At each corner of a vehicle frame a three-sided opening remains between the end plate and the sloping flap of a wheel guard. Close it, so that dirt and fingers stay out.

Take the end plate's inner face, top edge and side edge as zero. The guard's flat part lies on the top edge. Its flap starts 4 mm outboard of the side edge. The flap's underside falls at 45 degrees toward the end plate: produced in a straight line, it starts 53 mm behind the plate at the top and meets the plate 53 mm down. Beneath the flap a 6 mm cable runs inward from the guard's stop button to the frame; it passes the side edge 22 mm behind the plate and 55 mm down. The guard comes off for service; the end plate is steel, 20 mm thick, and stays.

The only load is the occasional knock. 48 a year, painted with the frame.

Because the guard comes off, the piece belongs to the end plate. It is a 5 mm S235 sheet, laser cut and welded on edge to the plate's inner face, flush with its side edge.

The opening is a right triangle with 53 mm legs. The cheek has 64 mm legs, and its slanted edge runs parallel to the flap, 11 mm beyond the flap's underside. The 4 mm gap at the side is therefore overlapped, and the guard can still be lifted off without touching the cheek. The stop button's cable is another matter: it passes below the slanted edge with only 2.7 mm to spare, and lifting the guard would pull it up against that edge. The edge is therefore rounded to 1 mm on both sides of the sheet before painting, and the cable's contact block comes off the button before the guard is lifted. The cable's designer is asked for a shrink sleeve, 1 mm thick and 60 mm long, centred on the cheek; 1.7 mm then remains between sleeve and edge.

A full triangle would end in two sharp 45 degree points, which burn away in welding and cut hands. Both are blunted to a 5 mm land. The top edge is level with the end plate, so the guard lies flat across both. There are no holes or bends.

The part in FreeCAD (millimetres):

```python
"""Cheek. Closes the corner between the end plate and a wheel guard's flap.

x runs back from the end plate's inner face and y up from its top edge. The plate's side edge is at z = 5 at two corners of the vehicle, and at z = 0 at the other two.
"""

import FreeCAD as App
import Part
from FreeCAD import Vector

CHEEK_W, CHEEK_T, CHEEK_R = 64, 5, 1


def outline(points):
    """A closed polygon."""
    corners = [Vector(x, y, 0) for x, y in points]
    return Part.Face(Part.makePolygon(corners + corners[:1]))


cheek = outline([(0, 0), (0, -CHEEK_W), (5, -CHEEK_W), (CHEEK_W, -5), (CHEEK_W, 0)]).extrude(Vector(0, 0, CHEEK_T))
cheek = cheek.makeFillet(CHEEK_R, sorted(cheek.Edges, key=lambda e: e.Length)[-2:])  # the slanted edge, which the stop button's cable may touch

result = cheek
Part.show(result)
```
